A horizontal ram, 660 mm long, slides over work that must stay clean. Its greased screw and rails hang open on its underside. Catch what drips, and keep hands off the screw from below.

Datum: front end of the ram, its middle, the rails' seat; heights negative downward. The rails reach x ±51.5; outside them, the ram's skirts hang to height -22. A plate closes the front end; M4 screws come through it from the front at x ±13, height -36. The rear end has M6 threads at x ±45, height +24.

The ram runs through a saddle, which stays between 13 mm behind the front end and 31 mm before the rear end. There your part must pass a tunnel 124 mm wide, from height -58 to -36. Technicians should be able to draw it out to the rear, through that tunnel.

It accelerates at 0.5 g. 150 a year.

A long, shallow pan held at both ends does most of this; one thing is still missing, as told below. It is folded from 1.52 mm DC01, welded at its corners and powder coated.

The pan is 119 mm wide, so it reaches past both rails and keeps 2.5 mm to each side of the tunnel. Its floor lies at height -47, and 9 mm lips rise to -38, 2 mm under the tunnel's roof. The lips hold the grease and also stiffen the span: over 660 mm a flat sheet would sag about 5 mm under its own weight, the pan under 0.5 mm. Between the lips and the ram's skirts 16 mm stay open, as the saddle passes there. That keeps a hand out, but a finger still gets in, and round the rail's edge it is under 80 mm to the screw; ISO 13857 asks for 120 mm behind such a slot. So the pan alone doesn't keep fingers off the screw, and it can't close the slot, as the saddle needs it. An interlocked guard or a light curtain round the table's open sides must stop the drives before a hand gets to the ram; a warning sign is not enough. The model below shows only the pan and still lacks any such guard or curtain.

Lips and flanges end 3 mm short of each corner, where their bends meet. Folding alone would leave a gap of about 2 mm between them at all four corners, down to the floor, and oil would drip through it onto the work. So the corners are TIG welded shut to the lips' full 9 mm, with filler, and ground flush before coating. The welds follow the bends' outer radius and add nothing to the pan's width or length.

The front flange is 19 mm high and carries two M4 clinch nuts, as the screws come from the far side. The tunnel is 22 mm high, so once the pan is lowered 9.5 mm this flange passes too.

The rear flange never enters the saddle, so it can rise 82 mm to reach the ram's M6 threads.

The part in CadQuery (millimetres):

```python
"""Drip tray. Shuts the ram from below, so that no grease reaches the work and no hand the screw."""

import cadquery as cq


def grid(us, vs):
    return [(u, v) for u in us for v in vs]


def pair(half, middle=0):
    return (middle - half, middle + half)


T = 1.52  # sheet of skins and covers; every bend has one thickness as its inner radius
K = 2 * T  # what a square bend takes from each leg
CLEAR = {3: 3.4, 4: 4.5, 5: 5.5, 6: 6.6, 8: 9, 12: 13.5}  # ISO 273
CLINCH = {3: (4.2, 6.3, 1.5), 4: (5.4, 7.9, 2)}  # self-clinching nuts for sheet: shank, body, height
SLAB_TOP = 810

X_GUIDE_BLOCK = (44, 30, 4.6)  # width, top, underside; size 20
Y_GUIDE_BLOCK = (34, 24, 4.5)  # size 15, low
BED_SEAT = 38
CARRIAGE_Z = SLAB_TOP + BED_SEAT + X_GUIDE_BLOCK[1]
RIB_H = 30
SADDLE_T = 12
TUNNEL = (62, 22)
SADDLE_TOP = TUNNEL[1] + SADDLE_T
RAM_L = 660
RAM_Z = CARRIAGE_Z + RIB_H + SADDLE_TOP + Y_GUIDE_BLOCK[1]
DRIP_HALF, DRIP_LIP, DRIP_SCREWS = 59.5, 9, grid(pair(13), [11])
RAM_PORTS = grid(pair(45), (24, 59))
REAR_PORTS = RAM_PORTS[::2]
HEAD_Z = 919

floor, back = HEAD_Z - RAM_Z, RAM_L + T


def tub(inset):
    """The tray up to its lips as a solid block, drawn in from the outside by inset."""
    return (
        cq.Workplane("XY", origin=(0, inset, floor + inset))
        .box(2 * (DRIP_HALF - inset), back - 2 * inset, DRIP_LIP - inset, centered=(True, False, False))
        .edges("|Z or <Z")
        .fillet(K - inset)
    )


def flange(y, top):
    """An end wall between the corner bends, up to top."""
    return cq.Workplane("XY", origin=(0, y, floor + K)).box(
        2 * (DRIP_HALF - K), T, top - floor - K, centered=(True, False, False)
    )


# welds, ground flush, carry the lips round to the flanges and keep the oil in
pan = (
    tub(0)
    .cut(tub(T))
    .union(flange(0, floor + DRIP_SCREWS[0][1] + 8))
    .union(flange(RAM_L, REAR_PORTS[0][1] + 11))
)

clinch_holes = (
    cq.Workplane("XZ", origin=(0, 0, floor))
    .pushPoints(DRIP_SCREWS)
    .circle(CLINCH[4][0] / 2)
    .extrude(-T)
)
port_holes = (
    cq.Workplane("XZ", origin=(0, RAM_L, 0))
    .pushPoints(REAR_PORTS)
    .circle((CLEAR[6] + 0.4) / 2)
    .extrude(-T)
)

result = pan.cut(clinch_holes).cut(port_holes)
```
